Optical modules of 12 W plug into a closed metal port, and this part takes their heat to the server's air. Sizes in mm: x from the board's front edge, y from the port's middle, z from the underside of the port's floor.

- Port roof: z 9.1 to 9.4, with an opening 31 x 14 from x 8 to 39. The port's back face is at x 54.3.
- A seated module's top is at z 8.8; it slides in from the front. The part must bear on it, follow 0.4 of lift and not creep along the port.
- Two spring straps, 2.2 wide, cross at x 13.4 and 43.2 and press on a seat at z 10.9 with about 10 N.
- Air at 35 °C and 3 m/s flows along x.
- Room: x 2 to 59, 22.5 wide, up to z 34.5 when lifted.
- 100,000 a year.

Twelve watts at 3 m/s need area more than metal. Nine fins, 0.7 mm thick and 22.4 mm high, give about 19,000 mm² on a footprint of 52.7 x 18.7 mm. At an assumed 30 W/m²K that is 21 K over the air, to be tested.

The material is aluminium 6063-T6, nickel-plated. The gaps are 1.55 mm wide and 14 times as deep, hard on an extrusion die, so a slice of solid profile is milled below and the fins are skived.

The boss, 30.3 x 13.6 mm, reaches down to z 8.5, so a module lifts it by 0.3 mm and always carries it. Its front is a ramp, 3 mm long, that starts level with the roof's underside and gives the module's nose nothing to butt against.

The boss's rear stops against the window when a module pushes in. A heel 0.2 mm behind the port's back face stops the sink when the module is drawn out. Two cross grooves, 2.8 mm wide, seat the straps.

CAD program (CadQuery, mm):

```python
"""Port sink."""

import cadquery as cq

PORT_H = 8.8
CAGE_T = 0.3
CAGE_H = PORT_H + 2 * CAGE_T
BACK_X = 54
WINDOW_X = 23.5
WINDOW = (31, 14)
SINK_X, SINK_ROOT, SINK_TOP = (4.5, 57.2), 10.9, 33.3
SINK_FINS, SINK_FIN, SINK_PITCH = 9, 0.7, 2.25
SINK_W = (SINK_FINS - 1) * SINK_PITCH + SINK_FIN
GROOVE_XS, GROOVE_W = (13.4, 43.2), 2.8
SINK_LIFT, BOSS_PLAY, RAMP_PLAY, RAMP_L = 0.3, 0.2, 0.5, 3
BOSS_Z = CAGE_T + 8.5 - SINK_LIFT  # a QSFP module, 8.5 high, lifts the boss
BOSS_L, BOSS_W, HEEL_X = WINDOW[0] - RAMP_PLAY - BOSS_PLAY, WINDOW[1] - 2 * BOSS_PLAY, BACK_X + CAGE_T + BOSS_PLAY
BOSS_PROFILE = [(WINDOW_X - WINDOW[0] / 2 + RAMP_PLAY + u, z) for u, z in ((0, CAGE_H), (0, CAGE_H - CAGE_T), (RAMP_L, BOSS_Z), (BOSS_L, BOSS_Z), (BOSS_L, CAGE_H))]

base = cq.Workplane("XY", origin=(SINK_X[0], 0, CAGE_H)).box(
    SINK_X[1] - SINK_X[0], SINK_W, SINK_ROOT - CAGE_H, centered=(False, True, False)
)
fins = (
    cq.Workplane("XY", origin=(SINK_X[0], 0, SINK_ROOT))
    .rarray(1, SINK_PITCH, 1, SINK_FINS)
    .box(SINK_X[1] - SINK_X[0], SINK_FIN, SINK_TOP - SINK_ROOT, centered=(False, True, False))
)
grooves = (
    cq.Workplane("XY", origin=(0, 0, SINK_ROOT))
    .pushPoints([(x, 0) for x in GROOVE_XS])
    .box(GROOVE_W, SINK_W, SINK_TOP, centered=(True, True, False))
)

# the boss that rides on the module, with its ramp, and a heel that stops behind the cage
boss = cq.Workplane("XZ").polyline(BOSS_PROFILE).close().extrude(BOSS_W / 2, both=True)
heel = cq.Workplane("XY", origin=(HEEL_X, 0, BOSS_Z)).box(
    SINK_X[1] - HEEL_X, BOSS_W, CAGE_H - BOSS_Z, centered=(False, True, False)
)

result = base.union(fins).cut(grooves).union(boss).union(heel)
```
